Each lid of a two-lid bench unit turns on two posts, so we need 12,000 a year. Take the point where the hinge axis enters the post's inner face as datum.

The post stands on a plinth 26 mm below the axis. Two M4 screws come up through the plinth, 4 mm outward from the inner face and 7.5 mm either side of the axis, and reach 10 mm into the post. A 10 mm spigot, slightly oversize, is pressed in 6 mm deep.

On one side of each lid the spigot is hollow. Its wires must run down to a hole in the plinth, 19 mm outward, with a collar 11 mm wide and 4 mm high.

At 92° open, a finger on the lid must land on the post. It overlaps the inner face by 3.6 mm and lies 8 to 12.5 mm from the axis, with its landing side 4 mm off its centre line. A push on the open lid puts about 560 N on it.

Room: 28 mm outward, 14 mm forward, 15 mm up. Buffer drips here.

The stop load on so small a landing speaks against plastic, and 12,000 a year pays for a die, so the post is die-cast in aluminium A380 and powder-coated against buffer.

It is an arch about 27 mm wide, 24 mm deep at the foot and 11.5 mm high above the axis. Front and back are alike, so one casting serves all four places.

The inner cheek is about 6 mm thick, the length of the spigot, and is reamed to 10 mm. Behind it the post is hollow from below, with walls of about 2.5 mm, thinning to 2.1 mm at the foot of the outer one. The wires leave the spigot there and drop to the collar. Two solid corners remain for the M4 threads, tapped 12 mm deep for 10 mm of screw.

For the stop, the top of the inner face is cut back to a neck round the bore. That leaves a shoulder 4.3 mm below the axis, where the finger lands at 92°. It bears on about 10 mm², so 560 N gives 56 MPa.

CAD program (OpenSCAD, mm):

```openscad
// Hinge post.

$fn = 96;
eps = 0.01;

SIDES = [-1, 1];
WALL = 2.5;
DRAFT = 1;
WIDTH = 300;
PLINTH_Z = 110;  // the plinth's top, above the bench
LID_OPEN = 92;
HINGE_Z = 136;
POST_W = 27;
POST_R = 11.5;
POST_CHEEK = 6;
POST_SCREWS = [for (s = SIDES) [4, s * 7.5]];
POST_TAP = 12;
POST_DRILL = 15;
POST_BORE = 10;
FINGER_W = 8;
FINGER_R = [8, 12.5];
RELIEF_W = 4;  // how far the inner face is cut back for the lid's finger
SHOULDER_Z = FINGER_R[0] * cos(LID_OPEN) - FINGER_W / 2 * sin(LID_OPEN);
SPIGOT_D = 10;

low = PLINTH_Z - HINGE_Z;

// A rounded block from z0 to z1, narrowing on its way.
module pad(width, depth, z0, z1, r, x = 0, y = 0, draft = DRAFT) {
    high = abs(z1 - z0);
    translate([x, y, z0])
        mirror([0, 0, z1 > z0 ? 0 : 1])
            hull()
                for (i = SIDES, j = SIDES)
                    translate([i * (width / 2 - r), j * (depth / 2 - r), 0])
                        cylinder(h = high, r1 = r, r2 = r - high * tan(draft));
}

// A side view (y, z), extruded to both sides.
module across(half = WIDTH) {
    rotate([90, 0, 90])
        linear_extrude(2 * half, center = true)
            children();
}

// A round-shouldered profile with leaning sides, ending just below the post's foot.
module arch(r, lean) {
    corner = r - 2 * lean;
    tilt = atan(2 * lean / (r - low));
    middle = r - lean - corner * tan((90 - tilt) / 2);
    across()
        hull() {
            for (s = SIDES)
                translate([s * middle, r - corner])
                    circle(corner);
            polygon([[-r - lean, low - eps], [r + lean, low - eps], [0, r]]);
        }
}

module room() {
    difference() {
        intersection() {
            pad(POST_W - POST_CHEEK - 1.2, 4 * POST_R, low - eps, POST_R, 2,
                x = (POST_W + POST_CHEEK - WALL) / 2, draft = 1.7);
            arch(POST_R - WALL, 0.55);
        }
        for (p = POST_SCREWS)
            pad(15, 15, POST_R, low - 2 * eps, 4.5,
                x = p[0] - 3, y = p[1] + 3 * sign(p[1]), draft = 1.2);
    }
}

// The origin is where the hinge's axis enters the post.
module hinge_post_casting() {
    difference() {
        intersection() {
            pad(POST_W + 0.5, 4 * POST_R, low, POST_R + eps, 2, x = POST_W / 2);
            arch(POST_R, 0.4);
        }
        room();
        difference() {
            pad(2 * RELIEF_W + 0.6, 4 * POST_R, POST_R + eps, SHOULDER_Z, 1);
            arch(FINGER_R[0] - 0.5, 0.5);
        }
    }
}

difference() {
    hinge_post_casting();
    translate([-1, 0, 0])
        rotate([90, 0, 90])
            cylinder(h = POST_BORE + 1, d = SPIGOT_D);
    for (p = POST_SCREWS)
        translate([p[0], p[1], low - eps]) {
            cylinder(h = POST_TAP + eps, d = 4);
            cylinder(h = POST_DRILL + eps, d = 3.3);
        }
}
```
